A large ring gear turns above a fixed steel bracket, driven by a pinion. A guard covers the mesh from outside, but a hand can still reach the pinion from under the ring. Please close that way.

Measure from the ring's axis along the line to the pinion, and up from the bracket's top. The ring's underside runs at 55 mm. Bolt heads under it sweep out to a radius of 1,076 mm and hang down to 40 mm. The pinion's axis lies at 1,246 mm; its teeth have a tip diameter of 280 mm and start 55 mm up. The guard's side walls have their inner faces 187 mm each side of the line and begin about 1,128 mm out. The part carries no load. The bracket is weldable steel, 30 mm thick, and grease drips here. It has a 354 mm hole round the pinion's axis, and a 70 mm hole for a socket wrench, centred 1,055 mm out, runs into that. The gearbox closes the large hole from below: its face lies 36 mm under the bracket's top, and a raised rim on it, 330 mm wide inside and 350 mm outside, lies 25 mm under. We need two a year.

The free lane lies between the bolt heads at 1,076 mm and the pinion's tips, which come in to 1,246 - 140 = 1,106 mm. A standing strip of 3 mm S235 fits there, with its faces at 1,094 and 1,097 mm: 18 mm from the bolts and 9 mm from the tips in plan.

It stands 49 mm above the bracket, which leaves 6 mm under the turning ring, too little for a finger.

A strip that ends at the bracket's top leaves a way open below it. Its middle stands over the bracket's large hole, which is 2 x √(177² - 152²) = 181 mm wide at the strip's inner face, and the gearbox's rim lies 25 mm down: fingers can pass there to the pinion. So the strip has a tongue that reaches down into the hole, 176 mm wide and 20 mm deep, and 30 mm deep over its middle 110 mm. That leaves 5 mm above the rim and 6 mm above the gearbox's face. On each side of the deeper part, just inside the rim, a gap about √(165² - 152²) - 55 = 9 mm wide and 16 mm high stays; a finger would have to go down to it, turn up behind the strip and reach another 75 mm to the teeth. The deeper part ends 165 - √(152² + 55²) = 3.4 mm from the rim's inside, and the gearbox can shift only 2 mm in the hole, so they don't touch.

A straight strip would miss the guard's corners, which stand further out. So the middle 200 mm runs straight across, and both ends are folded outward by 17° to finish a few millimetres from the guard. Laser cutting and two folds make it in one piece. It is welded to the bracket, so it can't be left off after service.

The model, in CadQuery:

```python
"""Gear sill."""

import math
import cadquery as cq

SEAT_Z, SEAT_T = 880, 40  # height of the bracket's top, and thickness of the seat on it that carries the ring's bearing
RESIN_T = 5
RING_Z = SEAT_Z + SEAT_T + RESIN_T
RING_STEP = 10
MODULE = 14
RING_TEETH = 160
PINION_TEETH = 18
PINION_R = MODULE * (RING_TEETH + PINION_TEETH) / 2  # ring's axis to pinion's axis
GEAR_GUARD_W, GEAR_GUARD_GAP = 190, 6  # its width counts from its middle
SHEET = 3
BEND_R = 4
TONGUE = ((176, 20), (110, 30))  # width and depth of its two steps, down into the bracket's hole round the pinion

GEAR_TIP_R = MODULE * (RING_TEETH / 2 + 1)
GEAR_GUARD_ROOT = GEAR_TIP_R + GEAR_GUARD_GAP + 2 * SHEET  # its wings follow the ring's teeth at this radius


def make_gear_sill():
    """Shuts the way to the pinion from under the ring."""
    end_x = math.sqrt(GEAR_GUARD_ROOT**2 - GEAR_GUARD_W**2) - GEAR_GUARD_GAP
    end_y = SHEET - GEAR_GUARD_W
    bend_x, bend_y = PINION_R - MODULE * (PINION_TEETH / 2 + 1) - 9, -100
    angle = math.atan2(end_x - bend_x, bend_y - end_y)  # by which each wing is folded

    # one half of the section, from the middle of one face round the end to the other
    side = [
        (bend_x, bend_y),
        (end_x, end_y),
        (end_x - SHEET * math.cos(angle), end_y - SHEET * math.sin(angle)),
        (bend_x - SHEET, bend_y - SHEET * math.tan(angle / 2)),
    ]
    sill = (
        cq.Workplane("XY")
        .polyline(side + [(x, -y) for x, y in side[::-1]])
        .close()
        .extrude(RING_Z + RING_STEP - GEAR_GUARD_GAP - SEAT_Z)
    )
    sill = sill.edges("|Z").edges(">>X[1]").fillet(BEND_R)
    sill = sill.edges("|Z").edges("<X").fillet(BEND_R + SHEET)

    for width, depth in TONGUE:
        sill = sill.union(
            cq.Workplane("XY", origin=(bend_x - SHEET / 2, 0, -depth / 2)).box(SHEET, width, depth)
        )
    return sill


result = make_gear_sill()
```
